Yearly need: 40, as two for each castor carrier.

- The part forms one side of the carrier that holds a castor wheel on two parallel links.
- Datum: the lower link's pivot axis. The upper pivot is 280 mm straight above it.
- Each pivot has a bronze bush, 30 mm outside, with a 40 mm flange on the link side. The bush needs a seat 10 mm long.
- The carrier's upright plate is 8 mm thick and 140 mm wide, and runs from 85 mm below the datum to 310 mm above. Its far face is 45 mm from the pivots' line. The cheeks stand against its two edges.
- The links are 56 mm wide, run away from that plate and swing ±20°.
- Load: 5 kN upright at the wheel, whose axle is up to 220 mm beyond the pivots and, as the castor swivels on its 130 mm trail, up to 130 mm to either side of the carrier's middle. The lower links carry it; the upper ones only push or pull along their length.
- Outdoors, in mud; the pivots are greased.

The wheel's load tips the carrier: 5 kN × 220 mm over 280 mm puts 3.9 kN level on each pair of pivots. With the 5 kN upright and the links at 20°, the lower pair takes up to 7.5 kN, or 3.8 kN a cheek while the wheel stands in line. Swivelled square, its axle is 90 mm beyond the pivots and 130 mm to one side. The nearer cheek then takes half of the pair's 5.6 kN upright, and 5 kN × 130 mm over the 150 mm between the cheeks adds 4.3 kN: 7.1 kN in all. On a 30 × 10 mm seat that is 24 MPa, so mild steel plate of 10 mm does, and its thickness matches the bush.

I laser-cut one flat profile, 395 mm high to match the upright plate, so that the weld runs the full height. An ear at each pivot reaches 32 mm past the hole's centre. That leaves 15 mm of steel or more round the bush and backs its whole flange. Between the ears the cheek only ties them together, so it narrows from 77 to 55 mm.

Welding pulls the two cheeks out of line. The bores are therefore left small by the laser and reamed as a pair afterwards, then masked for the powder coat.

The model, in FreeCAD:

```python
"""Carrier cheek. x runs level toward the links, y up; the datum, the lower pivot's axis, lies at x = -1035, y = 820."""

import math

import FreeCAD as App
import Part
from FreeCAD import Vector

CHEEK = 10
BUSH_D = 30
LINK_Y = -730
LINK_L = 305
LINK_ZS = (820, 1100)
CARRIER_Y, CARRIER_ZS = -1080, (735, 1130)


def contour(*corners):
    """A polygon; a corner with a third number is rounded to that radius."""
    points = [Vector(c[0], c[1], 0) for c in corners]
    bends = []
    for i, corner in enumerate(corners):
        point = points[i]
        if len(corner) < 3:
            bends.append((point, point, point))
            continue
        radius = corner[2]
        back = (points[i - 1] - point).normalize()
        ahead = (points[(i + 1) % len(points)] - point).normalize()
        half = back.getAngle(ahead) / 2
        reach = radius / math.tan(half)
        inward = (back + ahead).normalize()
        middle = point + inward * (radius / math.sin(half) - radius)
        bends.append((point + back * reach, middle, point + ahead * reach))

    edges = []
    for corner, bend, following in zip(corners, bends, bends[1:] + bends[:1]):
        if len(corner) == 3:
            edges.append(Part.Arc(*bend).toShape())
        edges.append(Part.LineSegment(bend[2], following[0]).toShape())
    return Part.Face(Part.Wire(edges))


def holes(d, *centres):
    return [Part.makeCylinder(d / 2, CHEEK + 2, Vector(x, y, -CHEEK / 2 - 1)) for x, y in centres]


def link_cheek(back, pivot_y, bottom, top):
    """The side of a bracket, with an ear for each link."""
    way = math.copysign(1, pivot_y - back)
    ear, waist, (low, high) = pivot_y + 32 * way, pivot_y + 10 * way, LINK_ZS
    profile = contour((back, bottom), (ear, bottom, 20), (ear, low + 50, 20), (waist, low + 90, 20), (waist, high - 90, 20),
                      (ear, high - 50, 20), (ear, top, 20), (back, top))
    profile.translate(Vector(0, 0, -CHEEK / 2))
    cheek = profile.extrude(Vector(0, 0, CHEEK))
    return cheek.cut(holes(BUSH_D, *[(pivot_y, z) for z in LINK_ZS]))


def make_carrier_cheek():
    return link_cheek(CARRIER_Y, LINK_Y - LINK_L, *CARRIER_ZS)


result = make_carrier_cheek()
Part.show(result)
```
